Three poles of a switch deck each need a lower fixed contact that hands 630 A to a load bar: 9,000 a year. Look from the back: x from the pole's middle, y from the deck's middle.

- Sprung bridges grip the contact on both faces down to y = −36. They slide from x = 6…24 (closed) to −24…−6 (open), and then need 12 mm of air. Open, the two layers are 5.2 mm apart.
- Keep out of y above −20 (carrier), x = ±3 from y = −24 to −47 (arc plates) and x beyond 30 (wall).
- The seat is 6.3 mm deep, with M6 threads at x = ±7, y = −70. Its side walls close in from x = ±30 at y = −62 to x = ±20.2 at y = −74. The deck ends at y = −84; from y = −80 on, the seat is 1 mm deeper, to clear a bend.
- The load bar, 40 × 6 mm, lies below with its upper face at y = −96.5. It comes from behind and ends 7 mm behind the contact's mid-plane. Its 6.6 mm holes are at x = ±10, 17 mm behind that plane; bolts enter from below.

Short circuits push it sideways with 1,900 N/m × 0.073 m = 140 N.

The current has to turn from an upright contact into a bar that runs backward, and one bent piece saves a joint. It is 6 mm copper ETP, blanked, bent and silver plated; 9,000 a year carry the die.

The upper end is a blade 23.5 mm wide. Its edge at x = 6 leaves 12 mm to the open bridges, and the wall at 30 limits its width. At 630 / 141 = 4.5 A/mm² it runs hot, but it is short. Below y = −54, past the arc plates, the piece is at least 40 mm wide and, away from its holes, carries at most 2.6 A/mm². Ground ramps thin the blade's edge to 5 mm, so that it slips between bridges 5.2 mm apart.

The foot reaches 30 mm behind the mid-plane. The inside bend radius is 7.5 mm, more than the thickness, to spare the copper from cracks. That leaves 19.5 mm of flat lap on the load bar. The foot's two holes are tapped M6, so that the bolts from below need no nut to be held above the foot.

The model, in OpenSCAD:

```openscad
// Output contact.

$fn = 96;

eps = 0.01;

LINK_HOLE = 6.6;  // ISO 273 clearance hole for M6
PLAY = 0.2;  // between the two bridges of a pair
BAR_WIDTH = 40;
BAR = 6;
BAR_BEND = 7.5;
BLADE_WIDTH = 23.5;
BLADE_TIP = 24;
BLADE_ROOT = 54;
BLADE_KNEE = 62;
SHOULDER = 74;
CONTACT_BOLT_Y = 70;  // two M6 bolts hold each fixed contact, beyond the blade's throat
CONTACT_BOLT_PITCH = 14;
LAP = 96.5;  // the lap of output contact and load bar lies so far below the middle
FOOT = 30;
FOOT_BOLTS = 17;
BOLT_PITCH = 20;
STROKE = 30;
BRIDGE_LENGTH = 72;
BRIDGE_WIDTH = 8.9;
BRIDGE_PAIR = 2 * BRIDGE_WIDTH + PLAY;
BLADE_EDGE = (STROKE - BRIDGE_PAIR) / 2;
RAMP = 3.4;
RAMP_RISE = 0.5;
RAMP_END = BRIDGE_LENGTH / 2 + 2;

hole = 6;

function unit(v) = v / norm(v);
function xy(c) = [c[0], c[1]];

// The points of a rounded corner between its two neighbours.
function arc(before, point, after, radius) =
    let (
        back = unit(before - point),
        on = unit(after - point),
        half = acos(back * on) / 2,
        centre = point + unit(back + on) * radius / sin(half),
        start = point + back * radius / tan(half) - centre,
        turn = sign(back[1] * on[0] - back[0] * on[1]),
        sweep = 180 - 2 * half,
        from = atan2(start[1], start[0]),
        steps = ceil($fn * sweep / 360)
    )
    [for (k = [0:steps])
        let (a = from + turn * sweep * k / steps)
        centre + radius * [cos(a), sin(a)]];

// A profile through corners [x, y], or [x, y, radius] where they are rounded.
module outline(corners) {
    n = len(corners);
    polygon([for (i = [0:n - 1])
        let (c = corners[i])
        each len(c) > 2
            ? arc(xy(corners[(i + n - 1) % n]), xy(c), xy(corners[(i + 1) % n]), c[2])
            : [c]]);
}

// A fixed contact: the bar narrows to a blade on one side.
module blade(end) {
    near = BLADE_EDGE;
    far = BLADE_EDGE + BLADE_WIDTH;
    half = BAR_WIDTH / 2;
    difference() {
        translate([0, 0, -BAR / 2])
            linear_extrude(BAR)
                outline([
                    [near, -BLADE_TIP], [far, -BLADE_TIP, 3],
                    [far, -BLADE_KNEE, 3], [half, -SHOULDER, 3],
                    [half, -end], [-half, -end],
                    [-half, -BLADE_ROOT, 3], [near, -BLADE_ROOT, 4]
                ]);
        for (s = [1, -1])
            translate([s * CONTACT_BOLT_PITCH / 2, -CONTACT_BOLT_Y, -BAR / 2 - eps])
                cylinder(d = LINK_HOLE, h = BAR + 2 * eps);
    }
}

// Ramps on the blade's edge, which part the bridges.
module lead_ins() {
    rise = eps * RAMP_RISE / RAMP;
    for (side = [0, 1])
        mirror([0, 0, side])
            translate([0, -BLADE_TIP + eps, 0])
                rotate([90, 0, 0])
                    linear_extrude(RAMP_END - BLADE_TIP + eps)
                        polygon([
                            [BLADE_EDGE - eps, BAR / 2 - RAMP_RISE - rise],
                            [BLADE_EDGE + RAMP + eps, BAR / 2 + rise],
                            [BLADE_EDGE - eps, BAR / 2 + rise]
                        ]);
}

// The end of the bar, bent backward (+Z) into a foot with two bolt holes.
module bent_foot(start) {
    difference() {
        translate([-BAR_WIDTH / 2, 0, 0])
            rotate([90, 0, 90])
                linear_extrude(BAR_WIDTH)
                    outline([
                        [-start + eps, -BAR / 2],
                        [-LAP, -BAR / 2, BAR_BEND + BAR],
                        [-LAP, FOOT],
                        [BAR - LAP, FOOT],
                        [BAR - LAP, BAR / 2, BAR_BEND],
                        [-start + eps, BAR / 2]
                    ]);
        for (s = [1, -1])
            translate([s * BOLT_PITCH / 2, -LAP - eps, FOOT_BOLTS])
                rotate([-90, 0, 0])
                    cylinder(d = hole, h = BAR + 2 * eps);
    }
}

difference() {
    union() {
        blade(SHOULDER + 5);
        bent_foot(SHOULDER + 5);
    }
    lead_ins();
}
```
